A small quadcopter needs its underside, 500 a year, which closes the hull, holds the battery and stands on the ground. From the middle of the craft and the hull's underside, it joins an upper shell, 183 x 176 mm, notched in each side down to x ±69.5 mm, with a 0.85 mm wall ending 3.6 mm up, and four duct walls 68 mm across at x ±50, y ±46.5 mm; it carries circuit boards on M2 studs 30.5 mm apart in a square, 12.7 mm up, and an 18 x 22 x 88 mm pack of 70 g that hangs 15 mm below, on a carrier about 20 mm wide whose two 12 mm wide hooks have outer faces 27.2 mm apart and catch 3.5 mm up. The ground is 23.7 mm below, under bought pads 2.2 mm thick and 8 mm across; a hard landing pulls 150 N on the hooks, a drifting one pushes 20 N sideways on a foot, and a finger pushes 20 N sideways on the carrier. With x to the right and y to the nose, the floor also carries a 24 x 24 mm video transmitter at x -28.5 mm, held from below by two M2 screws, a 10 x 18 mm receiver at x 33.8 mm, and a 25 x 10 mm flow sensor at y -70 mm, which looks down. The pack's 5.2 x 10.2 mm power plug comes in at x 20.3 mm, its 12.3 x 4.1 mm balance plug is parked at y 68 mm, and a 3 mm aerial stands in each side leg.

A 0.8 mm floor in moulded PA6-GF30 is light but limp, so the ducts stiffen it: a collar is bonded round each, and 0.9 mm ribs run between them. The edge laps inside the shell with 0.2 mm for adhesive.

A well 9.7 mm deep takes the top 7 mm of the pack and leaves 2.7 mm for squeezed foam. Beside it, two ledges take the hooks, each hung from the well's wall by two gussets. They are the most loaded spot, at an estimated 70 MPa, and need a drop test.

Four fins, 17 mm long, stop the carrier sideways. A push right beside one puts all 20 N on it, which gives some 43 MPa.

Four hollow legs, 21.5 mm long, stand in a diamond 123 mm wide and 110 mm long. With a 0.8 mm wall, 20 N at the ground gives about 10 MPa at the root. Where leg ribs meet the collars, these rise to 5.8 mm and pass the landing on to the ducts.

CAD program (CadQuery, mm):

```python
"""Belly. The belly, with its sprue drilled out of the well's roof."""

import math
import cadquery as cq

WIDTH = 183
HEIGHT = 60
DRAFT = 0.6
SLOPE = math.tan(math.radians(DRAFT))
SIDES = (-1, 1)
M2_CLEAR = 2.2
M2_HEAD = 3.8
ROTOR_X, ROTOR_Y = 50, 46.5
ROTORS = [(-ROTOR_X, ROTOR_Y), (ROTOR_X, ROTOR_Y), (ROTOR_X, -ROTOR_Y), (-ROTOR_X, -ROTOR_Y)]
HALF_W = WIDTH / 2
RIM_R = HALF_W - ROTOR_X
HALF_L = ROTOR_Y + RIM_R
NOTCH_X, NOTCH_Y = 69.5, 8.8  # floor of the side notch; its cheeks run at 45 degrees
BORE_R = 33
THROAT = 12
WALL, DUCT_WALL = 0.85, 1.1
DUCT_SLOPE = math.tan(math.radians(0.65))  # the outlet's flare, and the draft behind the duct wall
SEAM = 3.6  # where the shell stands on the belly
SPINE_MID = 36.3
GLUE, SEAM_GLUE, LEAD_IN = 0.12, 0.2, 0.3  # play of an aerial's and of the belly's bond, and the chamfer at each mouth and spigot
GATE_HOLE = 5
PANEL_W = 51
PANEL_LOW = 5.4
FLOOR, CHINE, LAP, LAP_T, COLLAR_H = 0.8, 2.8, 6.2, 0.8, 3
RIB, RIB_X, LEG_RIB_H, TAB_W = 0.9, (-44, 28, 39.5), 5.8, 9
LEG_X = 61.5
LEG_AHEAD = 7
LEG_Y = 55
LEG_ROOT = 5
LEG_TIP = 4.2
PAD_H = 2.2
LIFT = HEIGHT - SPINE_MID  # from the ground to the hull's underside
LEG_L = LIFT - PAD_H
FENCE_H, FENCE_PLAY = 1.2, 0.2
FLOW = (25, 10, 3)
FLOW_Y = -70
FLOW_WINDOW = (18, 7)
VTX = (24, 24, 4.5)
VTX_X = -28.5
VTX_PITCH = 20
VTX_WINDOW = (12, 14)
AERIAL_D = 3
AERIAL_GRIP = 8
BALANCE, BALANCE_Y, BALANCE_IN = (12.3, 4.1, 7.7), 68, 6.3  # JST XH, 4 ways
PACK_W = 18
PACK_LOW = -15
PACK_H = 22
PACK_L = 88
PACK_PLAY = 1
FOAM_SQUEEZED = 2.7
WELL_TOP = PACK_LOW + PACK_H + FOAM_SQUEEZED
WELL_X, WELL_Y = (side / 2 + PACK_PLAY + WELL_TOP * SLOPE for side in (PACK_W, PACK_L))  # at its mouth
POCKET = [side + 2 * (play + BALANCE_IN * SLOPE) for side, play in zip(BALANCE, (FENCE_PLAY, PACK_PLAY))]  # the mouth of the balance plug's pocket
CHEEK_Y, CHEEK_ROOT, CHEEK_TIP, CHEEK_T, CHEEK_H = 22.6, 5.4, 1.8, 1.4, 17
HOOK_W = 12
HOOK_X = 13.6
HOOK_PLAY = 0.1
CATCH_Z = 3.5
CATCH_W = 2
UNDERCUT = 15
FLARE = 15
UNDERCUT_SLOPE = math.tan(math.radians(UNDERCUT))
HANGER_X, HANGER_T = 16.2, 1  # the foot of the gusset at each end of a catch
STACK_PITCH, STACK_Z, STACK_SEAT, BOSS_D, INSERT_D, INSERT_L = 30.5, 12.7, 5.6, 6, 3, 3
STACK = [(i * STACK_PITCH / 2, j * STACK_PITCH / 2) for i in SIDES for j in SIDES]
XT30 = (10.2, 5.2)
XT30_X = 20.3


def cone(bottom, top, height, z=0):
    """An upright cone that stands at height z."""
    return cq.Workplane(obj=cq.Solid.makeCone(bottom, top, height, cq.Vector(0, 0, z), cq.Vector(0, 0, 1)))


def block(width, length, corner, height, draft=0):
    """An upright block with rounded corners."""
    outline = cq.Sketch().rect(width, length).vertices().fillet(corner).reset()
    return cq.Workplane("XY").placeSketch(outline).extrude(height, taper=draft)


def profile(points, half):
    """A profile in x and z, extruded to both sides of the middle."""
    return cq.Workplane("XZ", origin=(0, half, 0)).polyline(points).close().extrude(2 * half)


def copies(tool, places):
    """The same body at each of the places."""
    return cq.Workplane("XY").pushPoints(places).eachpoint(lambda place: tool.val().moved(place))


def mouth(width, length, y=0):
    """Selects the edges of an opening in the underside."""
    return cq.selectors.BoxSelector((-width / 2 - 0.1, y - length / 2 - 0.1, -0.01), (width / 2 + 0.1, y + length / 2 + 0.1, 0.01))


def plan(inset=0):
    """The outline of the hull, with a notch in each side."""
    cheek, shift = HALF_W - NOTCH_X + 5, inset * math.tan(math.radians(22.5))
    x, y = NOTCH_X - inset, NOTCH_Y + shift
    notch = [(x + cheek, -y - cheek), (x + cheek, y + cheek), (x, y), (x, -y), (x + cheek, -y - cheek)]
    return (
        cq.Sketch()
        .rect(2 * (HALF_W - inset), 2 * (HALF_L - inset))
        .vertices()
        .fillet(RIM_R - inset)
        .reset()
        .polygon(notch, mode="s")
        .polygon([(-px, -py) for px, py in notch], mode="s")
    )


DUCTS = [cq.Location((x, y, 0), (0, 0, 1), 0 if x > 0 else 180) for x, y in ROTORS]
HALF_TURNS = [cq.Location((0, 0, 0), (0, 0, 1), angle) for angle in (0, 180)]


def belly_leg(wall=0):
    """A landing leg, or with a wall the hollow in it."""
    return cone(LEG_TIP - wall, LEG_ROOT - wall, LEG_L + 0.3, wall - LEG_L)


def leg_room():
    """The hollow in a leg. Three ribs stiffen its tip, and in the side legs hold an aerial upright."""
    ribs = (
        cq.Workplane("XY", origin=(0, 0, FLOOR - LEG_L))
        .polarArray(AERIAL_D / 2 + GLUE / 2, 0, 360, 3)
        .rect(LEG_ROOT, RIB + 0.1, centered=(False, True))
        .extrude(AERIAL_GRIP, taper=DRAFT)
    )
    return belly_leg(FLOOR).union(cone(LEG_ROOT - FLOOR, LEG_ROOT - FLOOR + 0.1, LEG_RIB_H, FLOOR + 0.3)).cut(ribs)


def battery_well(wall=0):
    """The well that locates the battery, or with a wall its outside."""
    well = block(2 * (WELL_X + wall), 2 * (WELL_Y + wall), 1.5 + wall, WELL_TOP + wall, DRAFT)
    return well.faces(">Z").edges().fillet(0.6 + wall)


def cheek():
    """A fin beside the battery, which keeps the cradle from being pushed sideways, and the gusset that backs it inside."""
    tip, gusset = WELL_X + CHEEK_H * SLOPE, RIB_X[1] - WELL_X - FLOOR / 2
    root_t = CHEEK_T / 2 + CHEEK_H * SLOPE
    fin = (
        profile([(WELL_X, 0), (tip, -CHEEK_H), (tip + CHEEK_TIP, -CHEEK_H), (WELL_X + CHEEK_ROOT, 0)], CHEEK_T)
        .edges("|Y")
        .edges("<Z")
        .fillet(CHEEK_TIP / 3)
    )
    drafted = (
        cq.Workplane("YZ")
        .polyline([(-CHEEK_T / 2, -CHEEK_H), (CHEEK_T / 2, -CHEEK_H), (root_t, 0), (-root_t, 0)])
        .close()
        .extrude(2 * WELL_X)
    )
    rib = (
        cq.Workplane("XY")
        .center(WELL_X + FLOOR / 2 + gusset / 2, 0)
        .rect(gusset, RIB + 0.1)
        .extrude(WELL_TOP - FLOOR, taper=DRAFT)
    )
    low = COLLAR_H - 1
    below_slant = profile([(0, 0), (RIB_X[1] + 2.2 * low, 0), (0, low + RIB_X[1] / 2.2)], 2 * RIB)
    return fin.intersect(drafted), rib.intersect(below_slant)


def catch():
    """The ledge that a hook of the cradle catches on, hung from the well's wall by a gusset at each end, and the slot beside it, which flares downward."""
    edge, end, wall = HOOK_X + HOOK_PLAY, HOOK_W / 2 + LEAD_IN, WELL_X + FLOOR / 2
    ledge = profile(
        [(edge, FLOOR / 2), (edge + CATCH_W, FLOOR / 2), (edge + CATCH_W, CATCH_Z - CATCH_W * UNDERCUT_SLOPE), (edge, CATCH_Z)],
        end + LEAD_IN,
    )
    hanger_y = end - CATCH_Z * SLOPE + HANGER_T / 2
    hangers = profile([(wall, FLOOR / 2), (HANGER_X, FLOOR / 2), (wall, WELL_TOP - FLOOR)], HOOK_W).intersect(
        cq.Workplane("XY")
        .pushPoints([(0, side * hanger_y) for side in SIDES])
        .rect(4 * HOOK_X, HANGER_T)
        .extrude(WELL_TOP, taper=DRAFT)
    )
    slot = profile(
        [(wall, 0), (edge + CATCH_Z * math.tan(math.radians(FLARE)), 0), (edge, CATCH_Z), (wall, CATCH_Z)], HOOK_W
    ).intersect(cq.Workplane("XY").rect(4 * HOOK_X, 2 * (end + CATCH_Z * SLOPE)).extrude(WELL_TOP, taper=DRAFT))
    return ledge.union(hangers), slot


def belly_openings():
    """The air inlet under the video transmitter and its screw holes, the flow sensor's window, and the way in for the battery's plug."""
    return (
        block(*VTX_WINDOW, 1.5, FLOOR)
        .translate((VTX_X, 0, 0))
        .union(cq.Workplane("XY").pushPoints([(VTX_X + x, y) for x, y in VTX_SCREWS]).circle(M2_CLEAR / 2).extrude(FLOOR))
        .union(block(*FLOW_WINDOW, 1.5, FLOOR).translate((0, FLOW_Y, 0)))
        .union(block(XT30[1] + 1.2, XT30[0] + 1.2, 1, FLOOR).translate((XT30_X, 0, 0)))
    )


def fence(width, length):
    """A low wall round a board."""
    return block(width + 2 * (FENCE_PLAY + FLOOR), length + 2 * (FENCE_PLAY + FLOOR), 1, FENCE_H).cut(
        cq.Workplane("XY").box(width + 2 * FENCE_PLAY, length + 2 * FENCE_PLAY, 4 * FENCE_H)
    )


def belly_fences():
    """Low walls that place the flow sensor and the video transmitter; they leave the transmitter's grooves open."""
    flow = fence(*FLOW[:2]).translate((0, FLOW_Y, FLOOR))
    vtx = fence(*VTX[:2]).cut(cq.Workplane("XY").box(2 * VTX[0], VTX_PITCH - 2, 4 * FENCE_H))
    return flow.union(vtx.translate((VTX_X, 0, FLOOR)))


def belly_ribs():
    """Low ribs from duct to duct; round each leg a ring, with taller ribs to the ducts and to the side wall or the well."""
    low = cq.Workplane("XY").pushPoints([(x, 0) for x in RIB_X]).rect(RIB, ROTOR_Y).extrude(COLLAR_H, taper=DRAFT)
    reach = LEG_Y - WELL_Y - FLOOR / 2
    outline = (
        cq.Sketch()
        .push(LEGS)
        .circle(LEG_ROOT + 0.1)
        .reset()
        .push([(side * LEG_X, 0) for side in SIDES])
        .rect(RIB, ROTOR_Y)
        .reset()
        .push([(side * (LEG_X + NOTCH_X) / 2, LEG_AHEAD) for side in SIDES])
        .rect(NOTCH_X - LEG_X, RIB)
        .reset()
        .push([(0, side * LEG_Y) for side in SIDES])
        .rect(ROTOR_X, RIB)
        .reset()
        .push([(0, side * (LEG_Y - reach / 2)) for side in SIDES])
        .rect(RIB, reach)
        .reset()
        .clean()
    )
    return low.union(cq.Workplane("XY").placeSketch(outline).extrude(LEG_RIB_H, taper=DRAFT))


LEGS = [(-LEG_X, LEG_AHEAD), (LEG_X, LEG_AHEAD), (0, -LEG_Y), (0, LEG_Y)]
VTX_SCREWS = [(side * VTX_PITCH / 2, -side * VTX_PITCH / 2) for side in SIDES]
COLLAR_R = BORE_R + DUCT_WALL - THROAT * DUCT_SLOPE + SEAM_GLUE


def collar(height):
    """A ring that is bonded round a duct: its outside, and its bore with the lead-in."""
    bore = (
        cone(COLLAR_R, COLLAR_R + LAP * DUCT_SLOPE, LAP)
        .union(cone(COLLAR_R - LEAD_IN, COLLAR_R + LEAD_IN, 2 * LEAD_IN, height - 2 * LEAD_IN))
        .union(cone(COLLAR_R + LEAD_IN, COLLAR_R + 1.5 * LEAD_IN, COLLAR_H, height))
    )
    return cone(COLLAR_R + LAP_T + 2 * height * DUCT_SLOPE, COLLAR_R + LAP_T + height * DUCT_SLOPE, height), bore


def collar_tabs():
    """Where a leg's rib meets a collar, the collar rises to the rib's height and hands the landing's force to the duct."""
    ring, bore = collar(LEG_RIB_H)
    tabs = (
        cq.Workplane("XY", origin=(0, 0, FLOOR))
        .pushPoints([(side * LEG_X, 0) for side in SIDES])
        .rect(TAB_W, ROTOR_Y)
        .extrude(LEG_RIB_H, taper=5 * DRAFT)
        .union(
            cq.Workplane("XY", origin=(0, 0, FLOOR))
            .pushPoints([(0, side * LEG_Y) for side in SIDES])
            .rect(ROTOR_X, TAB_W)
            .extrude(LEG_RIB_H, taper=5 * DRAFT)
        )
    )
    return tabs.intersect(copies(ring.cut(bore), DUCTS))


def belly_moulding():
    """The lower skin, lapped inside the shell, with the battery well and its cheeks, four legs and the posts of the board stack."""
    lap = WALL + SEAM_GLUE
    below = (
        cq.Workplane("XY")
        .placeSketch(plan(SEAM * SLOPE), plan().moved(cq.Location((0, 0, SEAM))))
        .loft(ruled=True)
        .faces("<Z")
        .edges()
        .chamfer(CHINE)
    )
    lip = (
        cq.Workplane("XY", origin=(0, 0, SEAM))
        .placeSketch(plan(lap))
        .extrude(LAP - SEAM, taper=DRAFT)
        .faces(">Z")
        .edges()
        .chamfer(LEAD_IN)
    )
    room = (
        cq.Workplane("XY", origin=(0, 0, FLOOR))
        .placeSketch(plan(lap + LAP_T + LAP * SLOPE), plan(lap + LAP_T).moved(cq.Location((0, 0, LAP))))
        .loft(ruled=True)
        .faces("<Z")
        .edges()
        .chamfer(CHINE - lap - LAP_T + 0.2)
        .cut(belly_ribs())
    )
    (fin, gusset), (ledge, slot), (ring, bore) = cheek(), catch(), collar(COLLAR_H)
    cheeks = [turn * cq.Location((0, side * CHEEK_Y, 0)) for turn in HALF_TURNS for side in SIDES]

    belly = below.union(lip).cut(room)
    # the lip stays under the nut plates that are bonded inside the shell's end walls
    belly = belly.cut(
        copies(
            cq.Workplane("XY").box(PANEL_W + 2, 6, LAP, centered=(True, True, False)),
            [(0, side * HALF_L, PANEL_LOW - 0.5) for side in SIDES],
        )
    )
    belly = belly.union(belly_fences()).union(copies(gusset, cheeks))
    belly = belly.union(copies(ring, DUCTS)).cut(copies(bore, DUCTS)).union(collar_tabs())
    belly = belly.union(copies(ledge, HALF_TURNS)).cut(copies(slot, HALF_TURNS))
    belly = belly.union(battery_well(FLOOR)).cut(battery_well())
    belly = belly.edges(mouth(2 * WELL_X, 2 * WELL_Y)).chamfer(LEAD_IN)
    belly = belly.union(copies(fin, cheeks))
    belly = belly.union(copies(belly_leg(), LEGS)).cut(copies(leg_room(), LEGS))

    boss = cone(BOSS_D / 2 + STACK_Z * SLOPE, BOSS_D / 2, STACK_Z)
    boss_hole = (
        cone(M2_HEAD / 2 + LEAD_IN, M2_HEAD / 2 + LEAD_IN - STACK_SEAT * SLOPE, STACK_SEAT)
        .union(cq.Workplane("XY").circle(M2_CLEAR / 2).extrude(STACK_Z))
        .union(cq.Workplane("XY", origin=(0, 0, STACK_Z - INSERT_L)).circle(INSERT_D / 2).extrude(INSERT_L))
        .union(cone(INSERT_D / 2 - LEAD_IN, INSERT_D / 2 + LEAD_IN, 2 * LEAD_IN, STACK_Z - 2 * LEAD_IN))
    )
    belly = belly.union(copies(boss, STACK)).cut(copies(boss_hole, STACK))

    # a pocket in which the battery's balance plug is parked between two pads
    pocket = block(POCKET[0] + 2 * RIB, POCKET[1] + 2 * RIB, 1, BALANCE_IN + FLOOR, DRAFT)
    belly = belly.union(pocket.translate((0, BALANCE_Y, 0)))
    belly = belly.cut(cq.Workplane("XY", origin=(0, BALANCE_Y, 0)).rect(*POCKET).extrude(BALANCE_IN, taper=DRAFT))
    belly = belly.edges(mouth(*POCKET, BALANCE_Y)).chamfer(LEAD_IN)
    return belly.cut(belly_openings())


moulding = belly_moulding()
gate = cq.Workplane("XY", origin=(0, 0, WELL_TOP - 2 * FLOOR)).circle(GATE_HOLE / 2).extrude(4 * FLOOR)

result = moulding.cut(gate)
```
